Each main wheel of a 200 kg aircraft turns on a fixed axle that stands out from the foot of a spring leg; 24 are needed a year. From the leg's outer face, the wheel's middle plane is 51 mm out, and the inner rings of its two bearings (20 mm bore, 12 wide, ring 27 mm across) with the sleeve between them fill the space from 26 to 76 mm. The leg is 19.05 mm of aluminium with a 15 mm hole, and its inner side is free. A ring-shaped brake magnet with a 30 mm bore lies on the leg's outer face, 18 mm deep. A hard landing puts 4.0 kN upward and 2.0 kN rearward on the wheel, and must not bend the axle for good. The wheel has to come off for a new tyre; water and runway salt reach everything.

The load is 4.47 kN in all, 51 mm from the leg: 228 N·m. If the 14.96 mm seat in the leg took it alone, it would see 694 MPa. That calls for 42CrMo4, which yields near 750 MPa as heat-treated bar, and for help from a collar.

The 28 mm collar bears on the leg's outer face inside the brake's bore, and an M12 nut behind the leg draws it tight, so part of the moment passes through that face. This remains the tightest spot and needs a drop test.

A sharp corner between seat and collar would about treble the stress there and let repeated landings start a crack, so it has a 1 mm radius. That still nearly doubles the stress, one more reason for the drop test. To clear the radius, the leg's hole needs a 1.5 mm chamfer at the outer face, which is asked of the leg's designer: without it the collar would stand off the leg, and with it the collar bears on a ring from 18 to 28 mm across.

A plain round axle would turn while the nut behind the leg is tightened. This one has two flats, 22 mm across, on its 25 mm length from 18 to 26 mm out, where a spanner reaches them with the wheel off and the brake in place. The hard landing bends the axle there with 148 N·m, which is at most 141 MPa; even if the sharp corners where the flats begin treble that to 423 MPa, it stays well below the yield.

Beyond the collar the axle tapers to 25 mm, a shoulder that touches only the bearing's inner ring, and then to a 19.98 mm journal on which the rings slide. A second M12 thread clamps rings and sleeve. Seat and journal both stop 1.2 mm short of what they carry, so the washers press on leg and ring, not on the axle. All is turned from one bar, milled for the flats, then zinc-plated; the journal is turned about 0.02 mm smaller, so that it measures 19.98 mm over the zinc and the rings still slide.

The model, in FreeCAD, gives the journal as it measures over the zinc:

```python
"""Main axle."""

import math

import FreeCAD as App
import Part
from FreeCAD import Vector

PITCH = {3: 0.5, 4: 0.7, 5: 0.8, 6: 1, 8: 1.25, 10: 1.5, 12: 1.75, 16: 2}
MAIN_RIM = (102, 120, 26)
NOSE_RIM = (72, 86, 19)
MAIN_HUB_X = 575
BOW_THICK = 19.05
BOW_X = 524
BEARINGS = {"6000": (10, 26, 8, 15.1, 0.3), "6004": (20, 42, 12, 27, 0.3), "6007": (35, 62, 14, 46, 1)}  # bore, outside, width, inner ring, edge
JOURNAL_PLAY = 0.02  # over the zinc; the journal is turned about 0.02 smaller still

HUBS = {"main": (MAIN_RIM, "6004", 25, 5), "nose": (NOSE_RIM, "6000", 17, 4)}  # rim, bearing, length of the boss, screw


def threaded_end(d, start, end):
    """(radius, z) corners of a threaded end, from its shoulder to the axis."""
    way = math.copysign(1, end - start)
    return [(d / 2, start), (d / 2, end - way * PITCH[d] * 0.7), (d / 2 - PITCH[d] * 0.7, end), (0, end)]


AXLE_SHOULDER = MAIN_HUB_X - BOW_X - HUBS["main"][2]
AXLE_END = AXLE_SHOULDER + 2 * HUBS["main"][2]
AXLE_COLLAR = 28
RECESS = 1.2
SEAT_FILLET = 1  # between seat and collar; a 1.5 chamfer in the leg's hole clears it
FLATS, FLATS_FROM = 22, 18  # for a spanner: width across, and where they begin, at the brake's outer face
JOURNAL = (BEARINGS["6004"][0] - JOURNAL_PLAY) / 2  # radius under the bearings of the main wheels
MAIN_AXLE = [*threaded_end(12, RECESS - BOW_THICK, -BOW_THICK - 19)[::-1], (7, RECESS - BOW_THICK), (7.48, RECESS + 0.5 - BOW_THICK), (7.48, 0), (AXLE_COLLAR / 2, 0), (AXLE_COLLAR / 2, 8), (12.5, 12), (12.5, AXLE_SHOULDER), (JOURNAL, AXLE_SHOULDER),
             (JOURNAL, AXLE_END - RECESS - 0.5), (JOURNAL - 0.5, AXLE_END - RECESS), *threaded_end(12, AXLE_END - RECESS, AXLE_END + 19)]

points = [Vector(r, 0, z) for r, z in MAIN_AXLE]
profile = Part.Face(Part.makePolygon(points + points[:1]))
piece = profile.revolve(Vector(0, 0, 0), Vector(0, 0, 1), 360)

rims = [e for e in piece.Edges if isinstance(e.Curve, Part.Circle)]
piece = piece.makeFillet(SEAT_FILLET, [rim for rim in rims if abs(rim.Curve.Radius - 7.48) + abs(rim.Curve.Center.z) < 1e-6])

for hand in (1, -1):  # the flats run out over the shoulder, clear of the journal
    corner = Vector(-AXLE_COLLAR / 2, hand * (FLATS / 2 + 5) - 5, FLATS_FROM)
    piece = piece.cut(Part.makeBox(AXLE_COLLAR, 10, 10, corner))

result = piece
Part.show(result)
```
